This arm carries one driven wheel of a delivery robot through 5.5° up and down; 4,000 a year. Datum: axle centre, X toward the pivot, Z up. The pivot is a 10 mm pin at X 150, Z -25.5, in flanged bushes (12 outside, flanges 1 thick) between cheeks 32.6 apart, 17 above the bracket's floor, on which an M6 screw's head stands 3.3 high at X 145. The 16 mm axle has a flat 7 below its centre and must come out downward; a 44 x 30 x 8 clamp with two M6 screws 28 apart bears on the flat. A 32 mm spring and an M6 buffer stand over the axle at Z 18.5. A 10 mm square torsion bar crosses at X 112, top at Z 18.8, under a second such clamp, and brings up to 18 N m. The droop buffer's tip is at X 42, Z -17.5. A 19 mm cable-tie pad goes on the flank at X -55.

The wheel runs straight only if axle and pivot are parallel, so I mill the pivot bore and the axle seat in one set-up, from sawn 6061-T6 flat bar.

The arm is 30 wide: with two 1 mm flanges it leaves 0.6 of play between the cheeks. The axle seat is a 16 mm slot, round at the top and open below. The underside lies at Z -6.5, half a millimetre above the axle's flat, so the clamp grips the axle before it meets the arm.

The torsion bar lies in a slot 9.7 deep and stands 0.3 proud, so its clamp bites too. That leaves 15.3 of the 25 mm depth; 18 N m over 30 x 15.3²/6 = 1,170 mm³ is 15 MPa.

A leg 24 wide reaches down to the pivot, with 6 mm beside the bush. Its corners lie at a radius of 16.3 and the screw's head only 13.7 below the pivot, but 5.5° of droop takes the lower corner no further than from 11 to 12.1 below the pivot, which leaves 1.6 over the head. The tail runs to X -65 to hold the tie pad.

The model, in OpenSCAD:

```openscad
// Swing arm. The axle's centre is the origin; its seat opens downward, where the clamp bears on the axle's flat.

$fn = 96;
eps = 0.01;

SIDES = [1, -1];
FAR = 600;  // length of cutters that run right through
WHEEL_D = 165;
AXLE_Z = WHEEL_D / 2;
AXLE_D = 16;
ARM_W = 30;
ARM_H = 25;
ARM_X0 = -65;
ARM_TOP = 101;
PIVOT_X = 150;
PIVOT_Z = 57;
LEG_W = 24;  // the arm's leg, down to the pivot
LEG_Z = 46;
ARM_X1 = PIVOT_X + LEG_W / 2;
ROLL_BAR = 10;  // 480 N m/rad in twist: 2800 N m/rad in roll, beside the springs' 250
ROLL_BAR_X = 112;
ROLL_BAR_PLAY = 0.2;
ROLL_BAR_PROUD = 0.3;
BUSH_D = 12;
BUSH_CHAMFER = 0.4;
CLAMP_PITCH = 28;
CLAMP_TAP = 14;

top = ARM_TOP - AXLE_Z;
foot = LEG_Z - AXLE_Z;
leg = ARM_X1 - LEG_W;
under = top - ARM_H;

// A side view (x, z) extruded to both sides.
module across(width = FAR) {
    rotate([90, 0, 0])
        linear_extrude(height = width, center = true)
            children();
}

// A blind tapped hole that runs down from the origin, with its tap drill.
module tapped_hole(d, pitch, depth) {
    core = (d - pitch) / 2;
    drilled = depth + 3 * pitch;
    rotate_extrude()
        polygon([
            [0, eps], [0, -drilled - 0.6 * core], [core, -drilled],
            [core, -depth], [d / 2, -depth], [d / 2, eps]
        ]);
}

// A bore through the given width, centred, with both rims chamfered.
module chamfered_bore(d, width, c) {
    r = d / 2;
    h = width / 2;
    rotate_extrude()
        polygon([
            [0, -h - eps], [r + c + eps, -h - eps], [r, -h + c],
            [r, h - c], [r + c + eps, h + eps], [0, h + eps]
        ]);
}

module clamp_holes() {
    for (s = SIDES)
        translate([s * CLAMP_PITCH / 2, 0, 0])
            tapped_hole(6, 1, CLAMP_TAP);
}

difference() {
    across(ARM_W)
        polygon([
            [ARM_X0, top], [ARM_X0, under], [leg, under],
            [leg, foot], [ARM_X1, foot], [ARM_X1, top]
        ]);

    translate([PIVOT_X, 0, PIVOT_Z - AXLE_Z])
        rotate([90, 0, 0])
            chamfered_bore(BUSH_D, ARM_W, BUSH_CHAMFER);

    // the axle's seat
    across()
        hull()
            for (z = [0, -AXLE_D])
                translate([0, z])
                    circle(d = AXLE_D);

    // the roll bar's groove
    translate([
        ROLL_BAR_X - (ROLL_BAR + ROLL_BAR_PLAY) / 2,
        -ARM_W / 2 - eps,
        top - (ROLL_BAR - ROLL_BAR_PROUD)
    ])
        cube([ROLL_BAR + ROLL_BAR_PLAY, ARM_W + 2 * eps, ROLL_BAR - ROLL_BAR_PROUD + eps]);

    cylinder(h = FAR, d = 6, center = true);  // M6, for the buffer

    translate([0, 0, under])
        rotate([180, 0, 0])
            clamp_holes();
    translate([ROLL_BAR_X, 0, top])
        clamp_holes();
}
```
